Loose silica gel dries the air in a sample cabinet, and this container holds it.

- Fill: 23 g of 2 to 5 mm grains, at about 0.73 g/cm³.
- The grains change colour when spent; the user must see this through the side.
- It stands loose on the chamber floor, under a shelf 55 mm higher.
- A soft lid lies on its mouth and snaps over it. The lid's skirt has a 40.1 mm bore and an inner bead of 38.9 mm diameter, 1.9 to 2.4 mm below the seat. The bead's upper side slopes at 35 degrees to the axis.
- The lid comes off by thumb, without tools, each time the gel is renewed.
- Any moulding stub must stay clear of the lid.
- 9,000 a year.

The fill takes 23 / 0.73 = 32 cm³. In a round jar 38 mm across with 1.1 mm walls it lies 31 mm deep. At 43.5 mm high the jar keeps free space above the grains and passes well under the shelf.

Natural polypropylene is slightly milky, but at this thickness the gel's colour shows through. It injection moulds easily and suits a snap rim.

A bead of 39.8 mm diameter, 1.2 mm below the mouth, holds the lid by 0.45 mm a side. Its underside slopes at 35 degrees to match the lid, so a thumb can ride the lid off. The mould parts at the bead's crest.

The gate sits there too. A flat, sunk 0.5 mm into the bead and about 9 mm long, gives its stub room inside the lid's skirt. The wall has 0.5 degrees of draft, and the bottom corner is rounded by 2 mm.

The model, in OpenSCAD:

```openscad
// Jar.

$fn = 96;

DRAFT = 0.5;
SLOPE = tan(DRAFT);
JAR_D = 38;
JAR_H = 43.5;
JAR_T = 1.1;
JAR_R = 2;
BEAD_D = 39.8;
BEAD_DROP = 1.2;
GATE_FLAT = 0.5;  // depth of a flat on the jar's bead, which keeps the gate's vestige clear of the lid
RELEASE = tan(35);  // both beads are ramped: the lid strips off its core, and a thumb lifts it off the jar

function jar_radius(z) = JAR_D / 2 + z * SLOPE;

bead_z = JAR_H - BEAD_DROP;
neck_z = bead_z - (BEAD_D / 2 - jar_radius(bead_z)) / RELEASE;

// rounded bottom edge, from the base to its tangent on the drafted wall
module jar_profile() {
    steps = $fn / 4;
    centre = [jar_radius(JAR_R) - JAR_R / cos(DRAFT), JAR_R];
    bottom_edge = [
        for (i = [0:steps])
            let (a = -90 + i * (90 - DRAFT) / steps)
            centre + JAR_R * [cos(a), sin(a)]
    ];
    polygon(concat(
        [[0, 0]],
        bottom_edge,
        [
            [jar_radius(neck_z), neck_z],
            [BEAD_D / 2, bead_z],
            [jar_radius(JAR_H), JAR_H],
            [jar_radius(JAR_H) - JAR_T, JAR_H],
            [jar_radius(JAR_T) - JAR_T, JAR_T],
            [0, JAR_T]
        ]
    ));
}

module jar() {
    difference() {
        rotate_extrude() jar_profile();
        // flat for the gate
        translate([BEAD_D / 2 - GATE_FLAT, -JAR_D, -JAR_H])
            cube([JAR_D, 2 * JAR_D, 2 * JAR_H + 1]);
    }
}

jar();
```
